Four uprights form the corners of a cage for 6U computer modules, between a deck and a roof 147 mm apart. One design should do for front and back.

Datum: the post's mid-height and the centre of its outer face, which looks forward on the front posts and backward on the rear ones.

- Two rails, 12 mm square with M4 threads in their ends, meet the inner face at z = ±67.5. That face is 15 mm behind the outer one.
- At the front, the modules' panels seat on the outer face. Their M2.5 screws are on the centre line at z = -17.6, 2.7, 23.0 and 43.3.
- At the back, a sheet wall is held by M4 screws at z = ±52.

The roof brings only a few kilograms. Please plan for 12 pieces a year.

The panels must seat 15 mm ahead of the rails, so 15 mm square 6061-T6 bar fits as it comes. It is sawn to 147 mm and drilled in a jig.

Every hole starts from the outer face and lies on its centre line. The two at z = ±67.5 are M4 clearance holes, countersunk, and their screws draw the rails' ends against the inner face. Four M2.5 threads, 7 mm deep, take the module panels. Two M4 threads at ±52 go right through and take the rear wall.

A front post leaves the M4 threads empty, and a rear post leaves the M2.5 ones. In return a single part serves all four corners: a rear post is a front post turned half round about its own axis. The closest threads, at 43.3 and 52 mm, are 8.7 mm apart, which leaves over 5 mm of metal between them.

The model, in CadQuery:

```python
"""Cage post. The origin is the middle of the bar; the outer face, with the brief's datum at its centre, lies at y = -7.5 and looks to -Y. Z points up."""

import cadquery as cq

DECK_T = 6
TOP_DECK_Z = 442
CAGE_Z = TOP_DECK_Z + DECK_T
VME_BOARD_AT = 3.27
VME_SCREW_AT = 7.62
CAGE_H = 147
CAGE_BAR = 12
CAGE_POST = 15
VME_PITCH = 20.32
VME_Z = 530
PITCH = {2.5: 0.45, 3: 0.5, 4: 0.7, 5: 0.8, 6: 1, 8: 1.25}
CLEARANCE = {2.5: 2.9, 3: 3.4, 4: 4.5, 5: 5.5, 6: 6.6}
BOTH = (1, -1)


def core_of(m, depth):
    """Diameter and depth of the drill under a tapped hole."""
    return round((m - PITCH[m]) * 10 + 0.1) / 10, depth + 3 * PITCH[m]


def tapped(m, depth):
    """Cutter for a blind tapped hole that enters the outer face along +Y."""
    d, core_depth = core_of(m, depth)
    return (
        cq.Workplane("XY", origin=(0, -CAGE_POST / 2, 0))
        .polyline([(0, 0), (m / 2, 0), (m / 2, depth), (d / 2, depth), (d / 2, core_depth), (0, core_depth + 0.3 * d)])
        .close()
        .revolve(360, (0, 0, 0), (0, 1, 0))
    )


CAGE_RISE = (CAGE_H - CAGE_BAR) / 2
CAGE_MID = CAGE_Z + CAGE_H / 2
VME_LEVELS = [(k - 1.5) * VME_PITCH for k in range(4)]
VME_SCREW_LEVELS = [z + VME_SCREW_AT - VME_BOARD_AT for z in VME_LEVELS]
CAGE_POST_TAPS = (52, -52)

post = (
    cq.Workplane("XY")
    .box(CAGE_POST, CAGE_POST, CAGE_H)
    .faces("<Y")
    .workplane(origin=(0, 0, 0))
    # Clearance holes, countersunk for ISO 10642 heads.
    .pushPoints([(0, s * CAGE_RISE) for s in BOTH])
    .cskHole(CLEARANCE[4], round(2.24 * 4, 2), 90)
    .pushPoints([(0, z) for z in CAGE_POST_TAPS])
    .hole(4)
)

# for the modules' front panels
screw_hole = tapped(2.5, 7)
for z in VME_SCREW_LEVELS:
    post = post.cut(screw_hole.translate((0, 0, VME_Z + z - CAGE_MID)))

result = post
```
